Top flange of the beam that takes the heavier side of a mould. Lengths are from the beam's middle.

- Below it: a web 120 mm high and 8 mm thick, then a lower flange of 160 × 10 mm.
- The end beams' flanges start at ±2,320 mm. Cross-beam flanges butt against its inner edge, 80 mm from the beam's axis, at 0 and ±1,200 mm.
- Two mould supports stand on it at +935 and +1,955 mm. Each has a base of 165 × 160 mm, four M10 screws on 110 mm across by 130 mm along, and presses with 16 kN.
- Supports must come off from above for another mould.
- Bending in the beam: 33 kNm at the middle, 32 kNm beside the inner support.
- Indoors, painted. 6 a year.

The flange works in compression, and its weak spot is not the middle but the row of screw holes beside the inner support. I match the lower flange with 160 × 10 mm S355 flat, which keeps the beam nearly symmetrical. Two M10 holes take 20 mm out of the width there, and the section drops to about 13.8 million mm⁴. With 32 kNm, the top face sees 32 × 10⁶ × 73/(13.8 × 10⁶) = 170 MPa, half of yield.

The threads are cut straight through the 10 mm, about six turns, so the supports unscrew from above and no nut has to be reached between flange and web. The screws stand 55 mm off the axis, clear of the web and its welds.

Stock flat needs only sawing to 4,640 mm, so it fits between the end beams' flanges, then eight drilled and tapped holes.

The model, in build123d:

```python
"""Long pad flange. It runs along z from its end at -2,320 mm, so the beam's middle lies at z = 2,320; +y is up."""

from collections import namedtuple
from functools import cache
from build123d import *

BEAM_W = 100
FLANGE_W = 160
FLANGE_T = 10
FRAME_BAY = 1200
FRAME_Y = 2 * FRAME_BAY
FIXTURE_HOLES = (110, 130)
LEFT_PADS = (935, 1955)
PITCH = {3: 0.5, 4: 0.7, 5: 0.8, 6: 1, 8: 1.25, 10: 1.5, 12: 1.75, 16: 2, 20: 2.5, 24: 3}
FRONT = (0, -1, 0)
CUT = Mode.SUBTRACT
Bore = namedtuple("Bore", "at along d depth tap blind pitch ream", defaults=(False, False, None, False))


def corners(w, h, x=0, y=0):
    """Four points, w by h apart, round (x, y)."""
    return [(x + i * w / 2, y + j * h / 2) for i in (-1, 1) for j in (-1, 1)]


def outline(points, r=0, mode=Mode.ADD):
    """Sketch: a polygon, its corners rounded."""
    face = Face(Wire.make_polygon([(x, y, 0) for x, y in points]))
    face = face if face.normal_at().Z > 0 else Face(Wire.make_polygon([(x, y, 0) for x, y in points[::-1]]))
    add(face.fillet_2d(r, face.vertices()) if r else face, mode=mode)


def mirrored(half):
    """A whole outline from its right half."""
    return half + [(-x, y) for x, y in reversed(half)]


def drill(bores):
    """Drills and taps. A blind thread is drilled three pitches deeper and ends in the drill's point."""
    tools = []
    for b in bores:
        plane = Plane(b.at, z_dir=b.along)
        tools.append(Solid.make_cylinder(b.d / 2, b.depth, plane))
        if b.blind:
            core, deep = (round(b.d - PITCH[b.d], 1) / 2, b.depth + 3 * PITCH[b.d]) if b.tap else (b.d / 2, b.depth)
            tools += [Solid.make_cylinder(core, deep, plane), Solid.make_cone(core, 0, 0.6 * core, plane.offset(deep))]
    add(tools, mode=CUT)


def bar(section, length, mitre=None):
    """A sawn length along z from 0. section: as the saw takes it. mitre: the x at which both mitres give that length."""
    w, h, wall = section.get("w"), section.get("h"), section.get("wall")
    with BuildSketch() as shape:
        if section["type"] in ("round", "tube"):
            Circle(section["d"] / 2)
            if wall:
                Circle(section["d"] / 2 - wall, mode=CUT)
        elif section["type"] == "rect":
            Rectangle(w, h)
        elif section["type"] == "box":
            RectangleRounded(w, h, section["r"])
            RectangleRounded(w - 2 * wall, h - 2 * wall, section["r"] - wall, mode=CUT)
        elif section["type"] == "angle":
            outline([(0, 0), (w, 0), (w, wall), (wall, wall), (wall, h), (0, h)])
        elif section["type"] == "channel":
            outline(mirrored([(w / 2, 0), (w / 2, h), (w / 2 - wall, h), (w / 2 - wall, wall)]))
        else:
            outline(section["outline"])
            for hollow in section.get("holes", []):
                outline(hollow, mode=CUT)
    if mitre is None:
        extrude(shape.sketch, amount=length)
        return
    extrude(shape.sketch.moved(Pos(0, 0, -BEAM_W)), amount=length + 2 * BEAM_W)
    split(bisect_by=Plane((mitre, 0, 0), z_dir=(1, 0, 1)))
    split(bisect_by=Plane((mitre, 0, length), z_dir=(1, 0, -1)))


FLANGE = {"type": "rect", "w": FLANGE_W, "h": FLANGE_T}
LONG_L = 2 * FRAME_Y - FLANGE_W


def fixture_taps(length, places, turned_round=False):
    """The tapped holes for mould supports in a top flange; places are counted from its middle."""
    pattern = FIXTURE_HOLES[::-1] if turned_round else FIXTURE_HOLES
    return [Bore((x, FLANGE_T / 2, z), FRONT, 10, FLANGE_T, tap=True) for at in places for x, z in corners(*pattern, 0, length / 2 + at)]


PAD_FLANGE_TAPS = fixture_taps(LONG_L, LEFT_PADS)


def flat(section, length, bores=()):
    with BuildPart() as p:
        bar(section, length)
        if bores:
            drill(bores)
    return p.part


@cache
def make_long_pad_flange():
    return flat(FLANGE, LONG_L, PAD_FLANGE_TAPS)


result = make_long_pad_flange()
```
